- Closes the open face of a robot's upper arm, over a motor and cables. It comes off to reach the shoulder's screws.
- Heights count from the casting's seam, lengths from the shoulder axis.
- Seam outline: radius 93 round the shoulder, a waist 163 wide at 185, radius 90 round the elbow axis at 350. The elbow's barrel, radius 90, stands up through this face, and beyond 286.5 the casting closes it.
- M4 posts, 8 high: (−84.5, 0), (5, ±84), (135, ±74); 6 high: (268, ±75.5).
- A motor 48 across at its end rises to 21, centred at 140.
- The forearm sweeps past at 37.
- 200 a year, visible, indoors.

The cover has to lie between a motor end at 21 mm and a moving forearm at 37. I put its outer face at 27 mm. With the wall off, that leaves 3.5 mm over the motor, and there are 10 mm to the forearm.

It is an ABS moulding with 2.5 mm walls, 379 mm long, drawn straight off the face with 1° of draft. The upper edge is rounded at 24 mm, and the face dips toward the elbow. There the end follows the barrel with a gap of 0.5 mm or more.

Seven screws hold it, in pockets that open outward, so no head stands in the forearm's way. The outermost lie 360 mm apart, and a moulding of that length doesn't shrink the same every time. The holes are therefore 5.2 mm for M4 screws. The rim stops 0.5 mm short of the casting.

CAD program (build123d, mm):

```python
"""Arm cover. x counts from the shoulder axis toward the elbow. The casting's seam lies at y = 117, and heights above it run toward -y."""

import math
from collections import namedtuple
from functools import cache
from build123d import *

UPPER_ARM = 350
SHELL = 2.5
SEAM = 0.5
DRAFT = 1
SCALLOP = 6
SCALLOP_FLOOR = 3
COVER_HOLE = 5.2  # for M4, with room for a long moulding's shrinkage
SHOULDER = 93
ELBOW, WAIST, WAIST_X, WAIST_CURVE = 90, 81.5, 185, 1200
ARM_FACE = 90
ARM_SEAM = 117
ARM_ROUND = 24
ARM_COVER_END = 286
ARM_DISH = (172, 111)


def frame(at, z, x):
    return Plane(at, x_dir=x, z_dir=z).location


def polar(radius, angle):
    return Vector(radius * math.cos(math.radians(angle)), radius * math.sin(math.radians(angle)))


def shifted(corners, inward):
    """Corners (u, v, radius), listed anticlockwise, with every side moved inward."""
    out = []
    for before, (u, v, r), after in zip(corners[-1:] + corners, corners, corners[1:] + corners):
        a, b = (Vector(u, v) - Vector(before[:2])).normalized(), (Vector(after[:2]) - Vector(u, v)).normalized()
        at = Vector(u, v) + Vector(-a.Y - b.Y, a.X + b.X) * (inward / (1 + a.dot(b)))
        out.append((at.X, at.Y, r and max(r - inward * math.copysign(1, a.cross(b).Z), 1.5)))
    return out


def joined(bends):
    """A face from arcs (start, middle, end) and the straight lines between them."""
    edges = []
    for (start, middle, end), following in zip(bends, bends[1:] + bends):
        if (end - start).length > 1e-6:
            edges.append(Edge.make_three_point_arc(start, middle, end))
        if (following[0] - end).length > 1e-6:
            edges.append(Edge.make_line(end, following[0]))
    return Face(Wire(edges))


def outline(corners, inward=0):
    """A polygon with rounded corners (u, v, radius)."""
    corners, bends = shifted(corners, inward), []
    for before, (u, v, r), after in zip(corners[-1:] + corners, corners, corners[1:] + corners):
        at = Vector(u, v)
        a, b = (Vector(before[:2]) - at).normalized(), (Vector(after[:2]) - at).normalized()
        half = math.acos(a.dot(b)) / 2
        bends.append((at + a * (r / math.tan(half)), at + (a + b).normalized() * (r / math.sin(half) - r), at + b * (r / math.tan(half))))
    return joined(bends)


def wrapped(circles, inward=0):
    """What a band encloses that runs anticlockwise round circles (u, v, radius); a negative radius is a hollow."""
    circles, normals, bends = [(Vector(u, v), r - inward) for u, v, r in circles], [], []
    for (p, r), (q, s) in zip(circles, circles[1:] + circles):
        normals.append(math.degrees(math.atan2((q - p).Y, (q - p).X) - math.acos((r - s) / (q - p).length)))
    for (p, r), a, b in zip(circles, normals[-1:] + normals, normals):
        sweep = (b - a) % 360 - (360 if r < 0 else 0)
        bends.append(tuple(p + polar(r, a + sweep * k / 2) for k in range(3)))
    return joined(bends)


def disc(d, u=0, v=0):
    return Face(Wire.make_circle(d / 2)).moved(Pos(u, v))


def slab(face, axis, start, end, draft=0):
    """A face run along an axis; u and v are the other two axes in alphabetical order. It narrows toward the end by the draft."""
    plane, way = {"x": (Plane.YZ, 1), "y": (Plane.XZ, -1), "z": (Plane.XY, 1)}[axis]
    face, run = (face if face.normal_at().Z > 0 else -face), Vector(0, 0, abs(end - start))
    solid = Solid.extrude_taper(face, run, draft) if draft else Solid.extrude(face, run)
    return (solid if (end - start) * way > 0 else solid.mirror(Plane.XY)).moved(plane.offset(start * way).location)


def block(x0, x1, y0, y1, z0, z1):
    return Solid.make_box(x1 - x0, y1 - y0, z1 - z0, Plane((x0, y0, z0)))


def post(at, d, start, end):
    """A cylinder along the z of a place."""
    return slab(disc(d), "z", start, end).moved(at)


def rounded(solid, axis, side, radius):
    """With the edges of its first or last face along an axis rounded."""
    return solid.fillet(radius, solid.faces().filter_by(axis).sort_by(axis)[side].edges())


Screws = namedtuple("Screws", "kind size length grip spots")  # spots: under each head, z toward the driver; grip: down to the thread


def cover_screws(z, rows, length=10):
    """Pan heads in scallops, from rows (x, y, z of the seat, the way that the scallop opens)."""
    return Screws("ISO7045", 4, length, SCALLOP_FLOOR, [frame(row[:3], z, row[3]) for row in rows])


X, Y, Z = Vector(1, 0, 0), Vector(0, 1, 0), Vector(0, 0, 1)
Cover = namedtuple("Cover", "skin room screws parting pull")  # parting: all that lies on the core's side of the rim


def scallops(screws, wall=0):
    """The drafted pockets round a cover's screws; with a wall, what stands round them on the inside."""
    depth, lean = 70, 1.5
    r = SCALLOP + wall + depth * math.tan(math.radians(lean))
    pocket = slab(wrapped([(0, 0, r), (24, 0, r)]), "z", depth, -screws.grip if wall else 0, lean)
    return [pocket.moved(spot) for spot in screws.spots]


def cover_room(cover):
    return cover.room.cut(*scallops(cover.screws, SHELL - 0.3))


def lid(plan, axis, rim, top, radius, inset):
    """A drafted lid with a rounded edge. With an inset it is the room inside, and runs past the rim."""
    way = math.copysign(1, top - rim)
    solid = slab(plan, axis, rim - way * bool(inset), top - way * inset, DRAFT)
    return rounded(solid, {"y": Axis.Y, "z": Axis.Z}[axis], -1 if way > 0 else 0, radius - inset)


ARM_PLAN = [(0, 0, SHOULDER), (WAIST_X, -WAIST - WAIST_CURVE, -WAIST_CURVE), (UPPER_ARM, 0, ELBOW), (WAIST_X, WAIST + WAIST_CURVE, -WAIST_CURVE)]
FACE_SET = cover_screws(-Y, [(-84.5, 106, 0, -X), *((x, y, s * z, Z * s) for x, y, z in ((5, 106, 84), (135, 106, 74), (268, 108, 75.5)) for s in (-1, 1))])


def arm_face(inset):
    """The face cover's body, dished toward the elbow."""
    (wide, deep), y = ARM_DISH, ARM_FACE + 1.1 * inset
    curve = Edge.make_three_point_arc((wide + 14, y - 1), (130, y + 7.5), (ELBOW - 9, y + deep - ARM_FACE + 2.4))
    dish = Face(Wire([curve, *Wire.make_polygon([curve @ 1, (ELBOW - 9, 60), (wide + 14, 60), curve @ 0], close=False).edges()]))
    return lid(wrapped(ARM_PLAN, inset), "y", ARM_SEAM - SEAM, ARM_FACE, ARM_ROUND, inset) - Solid.revolve(dish, 360, Axis.Y).moved(Pos(UPPER_ARM, 0, 0))


@cache
def arm_cover():
    barrel = Solid.make_cone(ELBOW + SEAM, ELBOW + SEAM + 0.8, 45, Plane((UPPER_ARM, ARM_SEAM + 2, 0), z_dir=-Y))
    end = slab(outline([(ARM_COVER_END - 1, 70, 0), (500, 70, 0), (500, 120, 0), (ARM_COVER_END, 120, 0)]), "z", -100, 100)
    room = arm_face(SHELL) - post(frame((UPPER_ARM, 0, 0), Y, X), 2 * ELBOW - 8, 60, 130) - block(ARM_COVER_END + 6, 500, 60, 130, -100, 100)
    return Cover(arm_face(0) - barrel - end, room, FACE_SET, block(-200, 500, ARM_SEAM - SEAM, 200, -200, 200), "-Y")


cover = arm_cover()

with BuildPart() as shell:
    add(cover.skin)
    add(cover_room(cover), mode=Mode.SUBTRACT)
    add(scallops(cover.screws), mode=Mode.SUBTRACT)
    add([post(s, COVER_HOLE, -cover.screws.grip, 0) for s in cover.screws.spots], mode=Mode.SUBTRACT)

result = shell.part
```
